Two compression springs drive a snap mechanism, and this part is what they push against. It stands across the gap between two parallel steel plates, each 3 thick, with 21 between them.

From the centre line: the springs are at ±14, 19 outside diameter, and press with up to 470 N each, in the same direction. A 10 mm guide rod runs through each spring and must slide on through the seat by about 9 mm at every stroke. Both plates have a slot on the centre line, 24.1 long and 4.4 wide in the direction of the push. There is free room to ±30. The seat goes in as the plates are brought together, with nothing else to fix it. 8,000 a year, greased, indoors.

The load is 940 N, always one way, so the springs themselves can hold the seat against the far side of the slots. It needs no screw or weld: a flat blank of S235, pierced and blanked, then blackened.

It is 4 thick, which leaves 0.4 in the slots for strip that runs over size. The body is 20.8 x 50, wide enough to carry both springs, whose outer edges reach 23.5. The gap is 21, so the body has 0.1 of play at each plate; at the full 21 it would have none, and a blank 0.1 over size would hold the plates apart. A tenon 24 wide, 27 from end to end, stands out 3.1 on each side, through the full thickness of both plates.

The rod holes are 10.3, so the rods slide freely. The plates support only the tenon, so the strip between the holes has to carry the load across the gap: 28 - 10.3 = 17.7 mm of width. Bending there is about 3,240 N mm over 47 mm³, or 69 MPa. The springs also overhang the tenon's ends, which bends the two strips beside each rod with about 1,700 N mm over 30 mm³, or 57 MPa. Both are far below the yield of 235 MPa.

CAD program (FreeCAD, mm):

```python
"""Spring seat."""

import FreeCAD as App
import Part
from FreeCAD import Vector

SIDES = (1, -1)
PLATE_THICK = 3
REAR_PLATE_Z = 3.5
FRONT_PLATE_Z = 27.5
PLATES_APART = FRONT_PLATE_Z - REAR_PLATE_Z - PLATE_THICK
SEAT_THICK = 4
SNAP_ROD = 10
SNAP_ROD_Y = 14
SEAT_TENON = 24
BODY_PLAY = 0.1  # at each plate, so that the body never holds them apart


def block(x0, x1, y0, y1, start, end, radius):
    solid = Part.makeBox(x1 - x0, y1 - y0, end - start, Vector(x0, y0, start))
    upright = [e for e in solid.Edges if abs(e.Vertexes[0].Z - e.Vertexes[1].Z) > 0.001]
    return solid.makeFillet(radius, upright)


def posts(places, diameter, start, end):
    return [Part.makeCylinder(diameter / 2, end - start, Vector(x, y, start)) for x, y in places]


half = PLATES_APART / 2
body = half - BODY_PLAY
seat = block(-body, body, -25, 25, 0, SEAT_THICK, 2)
seat = seat.fuse(block(-half - PLATE_THICK, half + PLATE_THICK, -SEAT_TENON / 2, SEAT_TENON / 2, 0, SEAT_THICK, 1))
seat = seat.removeSplitter()
seat = seat.cut(posts([(0, s * SNAP_ROD_Y) for s in SIDES], SNAP_ROD + 0.3, 0, SEAT_THICK))

result = seat
Part.show(result)
```
